- Vertical shaft on which a drone's camera turret turns without end.
- Datum: the lower face, against the turret's yoke; z up.
- Yoke: four M3 screws from below, on a 29 mm circle.
- Two ball bearings, bore 17 mm, width 5 mm, inner rings 19.9 mm outside: z 6 to 11 and z 15 to 20.
- Above them, all on the same axis: motor rotor, bore 17 mm, to z 30.5; lock nut M17 × 1 to z 34.5; encoder ring, bore 14 mm, to z 37.5.
- The fixed housing starts at z 6 and is 32 mm across. Its inner rib, z 11 to 15, keeps the bearings' outer rings apart.
- The turret's leads run up the middle into a slip ring with an 8 mm stem.
- Load: 0.8 kg at 4 g, centred 69 mm below the datum; torque 0.25 N m.
- 150 a year.

Bearings, rotor and encoder must run true to one another, so all their seats are turned on one piece of aluminium bar.

A single 17 mm journal runs from the lower bearing's shoulder to the nut. Everything goes on from above in order, and the nut clamps the stack and sets the bearings' preload. The top steps down to 14 mm for the encoder ring.

The shoulder is 19 mm across, so it bears on the inner ring only. It is 2 mm high, which keeps the turning flange clear of the housing. The flange, 36 mm across and 4 mm thick, is tapped for the yoke's screws.

The bore is 8.1 mm, for the leads and for the slip ring's stem with a film of glue. Strength is no concern: 31 N at 77.5 mm below the lower bearing is 2.4 N m, on 457 mm³ about 5 MPa. The bearings and the bore set the sizes.

CAD program (CadQuery, mm):

```python
"""Pan shaft. Its lower face, the datum, lies at z = 69 here: z counts from the middle of the turret's ball."""

import cadquery as cq

YOKE_Z = (54.5, 69)
PAN_BEARING, PAN_BEARING_Z = (17, 19.9, 26, 5), (75, 84)  # 6803
PAN_FLANGE_D, PAN_FLANGE_T, PAN_FLANGE_PCD, PAN_BORE = 36, 4, 29, 8
PAN_NUT_Z, ENCODER_Z, ENCODER_SEAT = (99.5, 103.5), 106.5, 14


def turned(profile):
    """A body of revolution about z from (radius, z) corners."""
    return cq.Workplane("XZ").polyline(profile).close().revolve(360, (0, 0, 0), (0, 1, 0))


JOURNAL = PAN_BEARING[0] / 2
PAN_SHAFT = [
    (PAN_BORE / 2 + 0.05, YOKE_Z[1]),
    (PAN_FLANGE_D / 2, YOKE_Z[1]),
    (PAN_FLANGE_D / 2, YOKE_Z[1] + PAN_FLANGE_T),
    (9.5, YOKE_Z[1] + PAN_FLANGE_T),
    (9.5, PAN_BEARING_Z[0]),
    (JOURNAL, PAN_BEARING_Z[0]),
    (JOURNAL, PAN_NUT_Z[1] - 0.6),
    (JOURNAL - 0.6, PAN_NUT_Z[1]),
    (ENCODER_SEAT / 2, PAN_NUT_Z[1]),
    (ENCODER_SEAT / 2, ENCODER_Z),
    (PAN_BORE / 2 + 0.05, ENCODER_Z),
]

pan_screws = (
    cq.Workplane("XY", origin=(0, 0, YOKE_Z[1]))
    .polarArray(PAN_FLANGE_PCD / 2, 45, 360, 4)
    .circle(3 / 2)
    .extrude(PAN_FLANGE_T)
)
shaft = turned(PAN_SHAFT).cut(pan_screws)

result = shaft
```
